- Slides in a barrel's vee groove and carries one lip of a load carriage.
- Datum: the barrel's face; heights outward. Lengths from the carriage's middle.
- Barrel groove: 90°, 7 mm wide, 3 mm deep.
- Carriage groove: 5.4 mm wide, 86 mm long, mouth at height 0.5, floor at 4.5.
- Backing wire: 2 mm round steel, 68 mm long. Two M5 screws at ±27.5 press on it from outside to take up play, so it must stand proud of the strip. It must not fall out during fitting.
- Two 3.5 mm dog points at ±37, tips at height 1.5, hold the strip lengthwise.
- Load: 170 N into the groove with 80 N sideways, or 136 N sideways alone. Greased; -20 to 80 °C.
- 3,000 a year.

A constant section with a sliding nose is extruded in acetal. Its sides are then milled to 5.34 mm, since play in the 5.4 mm groove would be felt at the load. The nose reaches 2.5 mm into the 3 mm groove, so it bears on its flanks and not on the bottom.

Each flank is about 2.4 mm wide. The 170 N with 80 N sideways puts 250 / √2 = 177 N on one, over 206 mm², or 0.9 MPa. The 136 N sideways puts 192 N on one flank, or 0.9 MPa.

A keyhole in the back holds the wire: 2.1 mm round, with a 1.8 mm mouth the wire can't drop through. The wire stands 0.1 mm proud, so the screws press on steel and the load spreads along the strip.

The holes for the dog points are 3.9 mm, which gives 0.2 mm each way. At 80 °C the strip outgrows the aluminium carriage by about 0.19 mm between its middle and each pin.

CAD program (CadQuery, mm):

```python
"""Guide strip. x runs along it from the carriage's middle; z is measured outward from the barrel's middle, so the barrel's face lies at z = 26."""

import cadquery as cq

SIZE = 52
HALF = SIZE / 2
LEAD_IN = 0.4
VEE_W = 7
CARRIAGE_L = 86
GUIDE_W = 5.34
GUIDE_Z = 29.5
GUIDE_NOSE_Z = 23.5
GUIDE_PLAY = 0.03
WIRE_D = 2
WIRE_Z = 28.6
WIRE_BED = 2.1
WIRE_MOUTH = 1.8
PIN_X = 37
DOG_HOLE = 3.9
DOG_FLOOR = 26.9


def both_sides(half):
    """A closed outline from its half on the +y side."""
    return [*half, *((-y, z) for y, z in reversed(half) if y), half[0]]


def guide_section():
    """A vee nose for the barrel's groove, a lead-in for the carriage's, and a keyhole that keeps the backing wire."""
    flank, side = HALF - VEE_W / 2 + GUIDE_PLAY, GUIDE_W / 2
    wire_z = WIRE_Z + (WIRE_BED - WIRE_D) / 2
    return (
        cq.Sketch()
        .polygon(both_sides([
            (GUIDE_NOSE_Z - flank, GUIDE_NOSE_Z),
            (side, flank + side),
            (side, GUIDE_Z - LEAD_IN),
            (side - LEAD_IN, GUIDE_Z),
        ]))
        .push([(0, wire_z)])
        .circle(WIRE_BED / 2, mode="s")
        .reset()
        .push([(0, wire_z + WIRE_D / 2)])
        .rect(WIRE_MOUTH, WIRE_D, mode="s")
        .reset()
    )


strip = cq.Workplane("YZ").placeSketch(guide_section()).extrude(CARRIAGE_L / 2, both=True)

dog_holes = (
    cq.Workplane("XY", origin=(0, 0, DOG_FLOOR))
    .pushPoints([(-PIN_X, 0), (PIN_X, 0)])
    .circle(DOG_HOLE / 2)
    .extrude(GUIDE_Z - DOG_FLOOR)
)

result = strip.cut(dog_holes)
```
